Behind a robot joint's motor we need one piece that bridges the brake and holds what lies beyond it. z starts at the shoulder of the motor casing, which is 148 mm across with a pilot of 119.96 mm, 2 high, and four M4 threads on a 131 mm circle from 62°.

The brake is 96 mm across and ends at z 24. Above it, 12 mm must stay free for an encoder ring and its read head. A hollow shaft turns in a bearing 35 x 47 x 7, whose outer face lies at z 46. Two read heads, one on each side of your piece, share M3 screws at x ±8, y −37.5.

Four M6 heads stand on the casing at 0°, 90°, 180° and 270°, 66 mm out. Motor and sensor leads must come out past the brake.

A power board sits on top: M3 posts at 45° and 315°, 38 mm out, and a cooling block with M4 screws at x −38, y ±21. It sheds about 25 W into your piece. Six hundred a year.

The shaft's bearing must run true to the motor, and 25 W has to reach the casing. A bell turned from 6061-T6 does both; four separate posts would centre badly and carry little heat.

Its 120 mm bore fits the casing's pilot. The top plate starts at z 36, which leaves the 12 mm over the brake, and is 10 mm thick: 7 for the bearing and 3 for the lip under it. The plate also gives the M3 and M4 threads enough depth.

Four notches, 24 mm wide, are milled through the full height, in to a radius of 50 mm. They clear the M6 heads and let the leads out past the brake. What remains of the 14 mm wall is four legs of about 4,500 mm² together. The cooling block lies over the two on the −x side, so nearly all the heat goes down about 2,250 mm². Over 36 mm, 25 W drops by 25 × 0.036/(167 × 0.00225) = 2.4 K, which is still little.

The M4 heads are sunk 4.2 mm, so they stay below the cooling block.

The model, in build123d:

```python
"""Large carrier."""

import math
from dataclasses import dataclass
from functools import cache
from build123d import *

PITCH = {3: 0.5, 4: 0.7, 5: 0.8, 6: 1, 8: 1.25, 10: 1.5, 12: 1.75, 16: 2}
CORE = {3: 2.5, 4: 3.3, 5: 4.2, 6: 5, 8: 6.8, 10: 8.5, 12: 10.2, 16: 14}
CLEAR = {3: 3.4, 4: 4.5, 5: 5.5, 6: 6.6, 8: 9, 10: 11, 12: 13.5}


def circle_of(radius, count, start=0.0):
    """Points evenly spaced round a circle."""
    turns = [math.radians(start + 360 * k / count) for k in range(count)]
    return [(radius * math.cos(a), radius * math.sin(a)) for a in turns]


def grid_of(xs, ys):
    return [(x, y) for x in xs for y in ys]


def both(value):
    return (-value, value)


@dataclass(frozen=True)
class Reducer:
    """Hollow reducer unit with its own output bearing and seals"""
    flange: float
    flange_t: float
    flange_pcd: float
    flange_m: int
    flange_screw: int
    screws: int
    body: float
    depth: float
    nose: float
    output: float
    output_pcd: float
    output_m: int
    output_screw: int
    input: float
    input_pcd: float
    input_m: int
    input_screw: int
    bore: float


@dataclass(frozen=True)
class Motor:
    """Frameless torque motor"""
    outside: float
    stack: float
    gap: float
    bore: float
    coil: float
    rim: float
    slots: int
    poles: int


@dataclass(frozen=True)
class Bridge:
    """A power board's tongue, which lies in the housing's bulge, and its sockets"""
    length: float
    width: float
    corner: float
    power_in: tuple
    power_out: tuple
    plug_x: float  # the motor's three-pole plug
    plug_pitch: float
    holes: tuple = ()


HEAVY = Bridge(length=102, width=84, corner=12, power_in=(-95, -11), power_out=(-95, 11), plug_x=-81, plug_pitch=12, holes=((-70, -37), (-70, 37)))


@dataclass(frozen=True)
class Size:
    """A joint along z: its output end at z = 0, the side branch toward +x and the bulge toward -x."""
    name: str
    radius: float  # round neck
    bulge: float  # centre of the bulge from the axis
    nose: float  # radius of the bulge
    height: float  # over the cap
    centre: float  # height of the branch's axis
    branch: float  # end of the branch from the axis
    step: float  # underside of the bulge
    high: float  # cap's rim on the branch side
    low: float  # cap's rim on the bulge
    edge: float  # rounding of the cap
    wall: float
    mouth: float  # radius that takes the reducer's flange
    socket: float  # radius that takes the next link's spigot
    spigot: float  # length of the spigot, and width of the band
    spigot_bore: float  # radius
    radial_m: int  # screws under the band
    radial_screw: int
    pin: float  # clocking pin
    pin_l: float
    face: float  # height of the reducer's output face
    seal: tuple  # lip seal: bore, outside, width
    reducer: Reducer
    motor: Motor
    hub: float  # the magnets' seat, from the foot of the stack
    casing: float  # motor casing
    casing_pcd: float
    casing_m: int
    casing_screw: int
    journal: tuple  # rotor's bearing: bore, outside
    shaft_bore: float
    brake: tuple  # outside, height
    tube: tuple  # outside, bore
    steady: tuple  # tube's bearing: bore, outside
    encoder: float  # rings' outside
    lead: float  # each of the motor's three fine-stranded cores in thin-wall FEP, 10 mm2
    lead_hole: float
    bridge: Bridge

    branch_r = property(lambda s: s.radius - 2)
    band_r = property(lambda s: s.branch_r - BAND_T)
    tip = property(lambda s: s.bulge + s.nose)
    ramp = property(lambda s: (round(-0.55 * s.radius), round(0.45 * s.radius)))
    seat = property(lambda s: s.face + s.reducer.nose)
    rear = property(lambda s: s.seat + s.reducer.depth)
    stack_z = property(lambda s: s.rear + 12)
    hub_top = property(lambda s: s.stack_z + s.hub)
    bearing_z = property(lambda s: s.stack_z + s.motor.stack + 11)
    casing_top = property(lambda s: s.bearing_z + BEARING_W)
    land = property(lambda s: s.casing_top - PILOT)  # the carrier stands here, round the casing's pilot
    pilot_r = property(lambda s: s.casing_pcd / 2 - 6)
    carrier_z = property(lambda s: s.casing_top + s.brake[1] + RING_ROOM)
    carrier_top = property(lambda s: s.carrier_z + CARRIER_T)
    notch_r = property(lambda s: s.brake[0] / 2 + 2)
    cooled = property(lambda s: s.bridge is HEAVY)  # a heat spreader lies under the bridge
    power_z = property(lambda s: s.carrier_top + BOARD_POST)
    control_z = property(lambda s: s.power_z + BOARD_T + BOARD_POST)
    lead_r = property(lambda s: (s.brake[0] + s.lead) / 2 + 1)
    pin_depth = property(lambda s: s.pin_l + 1 - (s.band_r - s.socket))
    seal_floor = property(lambda s: SEAL_Z + s.seal[2])
    union_z = property(lambda s: s.control_z - UNION_L - 3)
    post_top = property(lambda s: s.height - CAP_WALL - CAP_BOSS)

    @property
    def posts(s):
        """The cap's three posts: x, y and the height of the rim there."""
        side = (s.radius - POST_INSET) * math.cos(math.radians(45))
        return [(POST_INSET - s.tip, 0, s.low), (side, side, s.high), (side, -side, s.high)]


LARGE = Size("Large", radius=112, bulge=70, nose=84, height=315, centre=137, branch=143, step=64, high=254, low=189, edge=12, wall=6,
             mouth=107.5, socket=98, spigot=22, spigot_bore=82, radial_m=8, radial_screw=25, pin=6, pin_l=20, face=14, seal=(200, 216, 7),
             reducer=Reducer(flange=214, flange_t=18, flange_pcd=198, flange_m=8, flange_screw=35, screws=12, body=175, depth=48, nose=34, output=148,
                             output_pcd=118, output_m=10, output_screw=30, input=72, input_pcd=62, input_m=4, input_screw=50, bore=46),
             motor=Motor(outside=115, stack=50, gap=87, bore=72, coil=6.5, rim=2.8, slots=24, poles=28), hub=37,
             casing=148, casing_pcd=132, casing_m=6, casing_screw=90, journal=(50, 65), shaft_bore=42, brake=(96, 22),
             tube=(38, 32), steady=(35, 47), encoder=64, lead=5.1, lead_hole=6, bridge=HEAVY)
BOND = 0.04  # room for retaining compound
LEAD_IN = 0.5
PILOT = 2  # depth of the pilots of reducer and motor casing
SEAL_Z = 2.5
BAND_T = 2
CAP_WALL = 3
CAP_BOSS = 3
POST_INSET = 14
BEARING_W = 7
CARRIER_T = 10
NOTCH_W, CARRIER_SCREW_ANGLE, M4_SINK = 24, 62, (7.6, 4.2)  # the carrier's four notches pass the leads and the casing's screws
RING_ROOM = 12
UNION_L = 37
READER_L = 10
READER_PITCH = 16
BOARD_T = 1.6
BOARD_POST = 12
BOARD_THREAD = 9
BOARD_HOLES = circle_of(38, 4, 45)
SPREADER_SCREWS = grid_of([-38], both(21))
SPREADER_BOSSES = [*BOARD_HOLES[1:3], *HEAVY.holes]
DOWN = (Align.CENTER, Align.CENTER, Align.MAX)
CUT = Mode.SUBTRACT


def level(z):
    return Plane.XY.offset(z)


def holes(plane, points, d, depth):
    with Locations(*[plane.location * Pos(x, y) for x, y in points]):
        Cylinder(d / 2, depth, align=DOWN, mode=CUT)


def tapped(plane, points, m, depth):
    """Threads, with the tap drill's hole three pitches deeper; under the posts it comes out through the 10 mm plate."""
    holes(plane, points, m, depth)
    holes(plane, points, CORE[m], depth + 3 * PITCH[m])


def outline(*points, plane=Plane.XZ):
    with BuildSketch(plane) as sketch:
        with BuildLine():
            Polyline(*points, close=True)
        make_face()
    return sketch.sketch


def turned(*points, mode=Mode.ADD):
    """Revolves an outline of (radius, z) about the z axis."""
    revolve(outline(*points), Axis.Z, mode=mode)


def carrier_holes(s):
    return circle_of((s.casing_pcd - 1) / 2, 4, CARRIER_SCREW_ANGLE)


def reader_holes(s):
    return grid_of(both(READER_PITCH / 2), [-s.encoder / 2 - 0.5 - READER_L / 2])


def post_holes(s):
    """Where the power board stands on posts; its other holes lie on the heat spreader."""
    return [hole for hole in BOARD_HOLES if not (s.cooled and hole in SPREADER_BOSSES)]


def carrier_section(s):
    r, outer, seat = s.casing / 2, (s.steady[1] + BOND) / 2, s.carrier_top - BEARING_W
    return [(s.pilot_r + 0.3, s.land), (r - LEAD_IN, s.land), (r, s.land + LEAD_IN), (r, s.carrier_top - LEAD_IN), (r - LEAD_IN, s.carrier_top), (outer + 0.3, s.carrier_top),
            (outer, s.carrier_top - 0.3), (outer, seat), (outer - 1.5, seat), (outer - 1.5, s.carrier_z), (s.pilot_r, s.carrier_z), (s.pilot_r, s.land + 0.3)]


@cache
def make_carrier(s):
    """A bell over the brake, centred on the motor casing; it holds the steady bearing and the read heads, and leads the bridge's heat away.
    Drawn in the joint's frame: the casing's shoulder, z 0 in the brief, lies at s.land, which is z 174 here."""
    with BuildPart() as carrier:
        turned(*carrier_section(s))
        with BuildSketch(level(s.land)):
            with PolarLocations(s.notch_r + NOTCH_W, 4):
                SlotOverall(2 * NOTCH_W, NOTCH_W)
        extrude(amount=s.carrier_top - s.land, mode=CUT)
        holes(level(s.carrier_top), carrier_holes(s), CLEAR[4], s.carrier_top - s.land)
        holes(level(s.carrier_top), carrier_holes(s), *M4_SINK)
        holes(level(s.carrier_top), reader_holes(s), CLEAR[3], CARRIER_T)
        tapped(level(s.carrier_top), post_holes(s), 3, BOARD_THREAD)
        if s.cooled:
            holes(level(s.carrier_top), SPREADER_SCREWS, 4, CARRIER_T)
    return carrier.part


result = make_carrier(LARGE)
```
